- Keeps grease in and chaff out at one side of a ball bearing; spent grease must be able to escape when new grease is pumped in.
- Datum: balls' plane, distances outward.
- Carrier: steel washer 34 × 28 × 0.4 mm, lying from 4.8 to 5.2 mm. The seal is bonded to it; the mould centres it by its rim.
- Outer ring: groove 35 mm across from 4.8 to 5.9 mm, behind a 34.2 mm opening. At 4.8 mm a shoulder with a 32.8 mm bore stops the washer. The seal goes in by hand press and stays without glue.
- Inner ring: ground, 24 mm, turning at up to 1,000 rpm.
- A flinger turns with it, its inner face at 6.6 mm.
- Mineral grease, dust, rain, -10 to 80 °C.
- Number: 400,000 a year.

Nitrile rubber stands mineral grease and this temperature range. It is moulded straight onto the washer, whose inner face and rim stay bare.

The bead is 35.2 mm across and ends at 6.0 mm. In the groove it is squeezed 0.1 mm each way, and that squeeze presses the washer against its shoulder. To get there it passes an opening 0.5 mm a side smaller, which soft rubber allows.

The lip's bore is 23.6 mm, so it presses on the inner ring by 0.2 mm a side. The rubbing speed is π × 0.024 × 1000/60 = 1.3 m/s. The lip leans outward from its root: pressure from inside lifts it and lets old grease out. Its tip is 0.4 mm thick, stout enough for the mould to fill. The outer face stays 0.6 mm from the flinger.

CAD program (CadQuery, mm):

```python
"""Seal. Its bead snaps into the outer ring's groove and presses the carrier home; its lip leans outward, so that old grease can leave."""

import cadquery as cq

INNER_D = 24
RECESS_D = 34.2
SEAL_GROOVE_D = 35
SEAL_Z, SEAL_T, LIP_GRIP, BEAD_GRIP = 4.8, 1.2, 0.2, 0.1
LIP_ROOT, LIP_T, LIP_FLAT = 0.9, 0.4, 0.7  # a stout lip, so that the mould fills
CARRIER_D, CARRIER_BORE, CARRIER_T = RECESS_D - 0.2, 28, 0.4  # it lies on the outer ring's shoulder and backs the bead

lip, bead, root = INNER_D / 2 - LIP_GRIP, SEAL_GROOVE_D / 2 + BEAD_GRIP, CARRIER_BORE / 2 - 0.8
bond, face = SEAL_Z + CARRIER_T, SEAL_Z + SEAL_T
seal = (
    cq.Workplane("XZ")
    .polyline([
        (root, SEAL_Z), (CARRIER_BORE / 2, SEAL_Z), (CARRIER_BORE / 2, bond), (CARRIER_D / 2, bond), (bead, face - SEAL_T / 4), (bead, face),
        (CARRIER_BORE / 2, face), (root, SEAL_Z + LIP_ROOT), (lip + LIP_FLAT, face), (lip, face), (lip, face - LIP_T),
    ])
    .close()
    .revolve(360, (0, 0, 0), (0, 1, 0))
)

result = seal
```
